Turning this screw raises and lowers the cutting motor of a robotic mower by 40 mm. Datum is the lower face of its ball bearing (8 × 22 × 7 mm), fixed in a roof, up being positive. A brass M8 × 1.25 nut, 12 mm long, travels with the motor; its lower end moves between −56 and −16 mm, and at the top of the stroke the motor's end comes up to −58 mm on the axis. A plastic gear 8 mm wide sits from +9 to +17 mm, and a cover above it has a 6.2 mm hole that ends at +22 mm. The screw is lowered through the bearing from above before the gear goes on. The load is 150 N, at most 300 N, mostly downward, with 0.2 N m from the gear. It works in a dry, closed space; 40,000 a year.

All features are round and on one axis, except the gear's drive, so the screw is turned from 303, a stainless steel that cuts freely, and one flat is milled.

The thread starts at −55 mm. That leaves 3 mm to the motor at the top of the stroke, and at the bottom the nut still has 11 mm on the screw, less a 0.8 mm chamfer. Even 300 N on the 33 mm² core is only 9 MPa. M8 × 1.25 climbs at 3.2°, so the load cannot turn it back.

The crest is 7.94 mm, so the thread slips through the 8 mm bearing. The journal above it is 8.004 mm and sits tight. A collar, 11 mm across and 2 mm high, rests on the bearing's inner ring and carries the downward load; the gear stands on it.

The gear's seat is 8 mm with a flat at 7 mm, which carries the 0.2 N m. A 6 mm journal on top runs in the cover's hole and ends 1 mm above it.

The model, in CadQuery:

```python
"""Height screw, drawn upright at its place in the mower: the datum, the bearing's lower face, is at z = 206."""

import cadquery as cq

WALL = 3  # thickness of the roof under the bearing
TIGHT = 0.004  # a bearing on a steel shaft (k5)
BEARING_608 = (8, 22, 7)
CUT_RANGE = 20
SLIDER_Z = (152, 183)  # lower and upper end of the motor's carrier at mid-stroke, which are its stops
ROOF_Z = SLIDER_Z[1] + CUT_RANGE  # underside of the roof
GEAR_W = 8
GEAR_Z = ROOF_Z + 12
LEAD_D = 8
LEAD_TIP = 151
LEAD_FLAT = 7
LEAD_COLLAR = 11
LEAD_JOURNAL = (6, 6)
LEAD_SEAT_Z, LEAD_COLLAR_Z, LEAD_END = ROOF_Z + WALL, ROOF_Z + WALL + BEARING_608[2], GEAR_Z + GEAR_W + LEAD_JOURNAL[1]
LEAD_CREST = LEAD_D - 0.06  # 6g: the bearing passes over the thread
LEAD_PROFILE = [
    (LEAD_CREST / 2 - 0.8, LEAD_TIP), (LEAD_CREST / 2, LEAD_TIP + 0.8), (LEAD_CREST / 2, LEAD_SEAT_Z - 1), ((LEAD_D + TIGHT) / 2, LEAD_SEAT_Z),
    ((LEAD_D + TIGHT) / 2, LEAD_COLLAR_Z), (LEAD_COLLAR / 2, LEAD_COLLAR_Z), (LEAD_COLLAR / 2, GEAR_Z), (LEAD_D / 2, GEAR_Z),
    (LEAD_D / 2, GEAR_Z + GEAR_W), (LEAD_JOURNAL[0] / 2, GEAR_Z + GEAR_W), (LEAD_JOURNAL[0] / 2, LEAD_END - 0.5), (LEAD_JOURNAL[0] / 2 - 0.5, LEAD_END),
]

flat = cq.Workplane("XY", origin=(LEAD_FLAT - LEAD_D / 2, 0, GEAR_Z)).box(
    LEAD_D, 2 * LEAD_D, GEAR_W, centered=(False, True, False)
)

screw = (
    cq.Workplane("XZ")
    .polyline([(0, LEAD_TIP), *LEAD_PROFILE, (0, LEAD_END)])
    .close()
    .revolve(360, (0, 0, 0), (0, 1, 0))
    .cut(flat)
)

result = screw
```
